We need a cap that keeps dust out of the hose ports of a small laboratory air pump while it is stored. Each port is a metal hose barb standing upright on a hexagon, 12 mm across flats. Measured up from the hexagon's top face, the barb is 12 mm long. It is 5.7 mm across at its tip and between its teeth, and has three teeth of 6.3 mm at heights of 2.8, 6 and 9.2 mm. The cap must go on and come off by hand, without tools, and stay on when the pump is carried. It may rise up to 24 mm above the hexagon. The pump never runs with a cap on, so there is no pressure to hold. Rooms are at 5 to 40 °C, and the barb may be damp. A pump has two ports, which makes 6,000 caps a year.

Stretch alone can hold this cap, so I make it a plain sleeve with a closed end, in soft TPE. At 6,000 a year it is injection moulded.

The bore is 6 mm at the mouth, so it slips over the 5.7 mm tip before it meets a tooth. It narrows by 0.6° a side, which lets the core out and tightens the grip further in. With the cap fully on, the bore is 5.8 to 5.9 mm where the 6.3 mm teeth sit, a stretch of 6 to 8.5%. A bore above 6.3 mm would hang loose.

The bore is 14.9 mm deep. The 12 mm barb therefore ends before the rounded inner end begins, and the mouth can reach the hexagon. The outside tapers with the bore and the end is rounded inside and out, so the wall stays 1.1 mm throughout. Overall length is 16 mm, inside the 24 mm allowed.

CAD program (CadQuery, mm):

```python
"""Dust cap."""

from math import radians, tan
import cadquery as cq

FINE_DRAFT = 0.6
CAP_D, CAP_L, CAP_BORE = 8.2, 16, 6


def slope(length, angle):
    return length * tan(radians(angle))


def turned(*points):
    """A body of revolution about Z from its half section (r, z)."""
    return cq.Workplane("XZ").polyline(points).close().revolve(360, (0, 0, 0), (0, 1, 0))


def peg(d, z0, z1, draft=FINE_DRAFT):
    """A boss or cored hole, d across at z0, that narrows toward z1."""
    return turned((0, z0), (d / 2, z0), (d / 2 - slope(abs(z1 - z0), draft), z1), (0, z1))


wall = (CAP_D - CAP_BORE) / 2
bore = peg(CAP_BORE, 0, CAP_L - wall).faces(">Z").edges().fillet(3.5 - wall)

result = peg(CAP_D, 0, CAP_L).faces(">Z").edges().fillet(3.5).cut(bore)
```
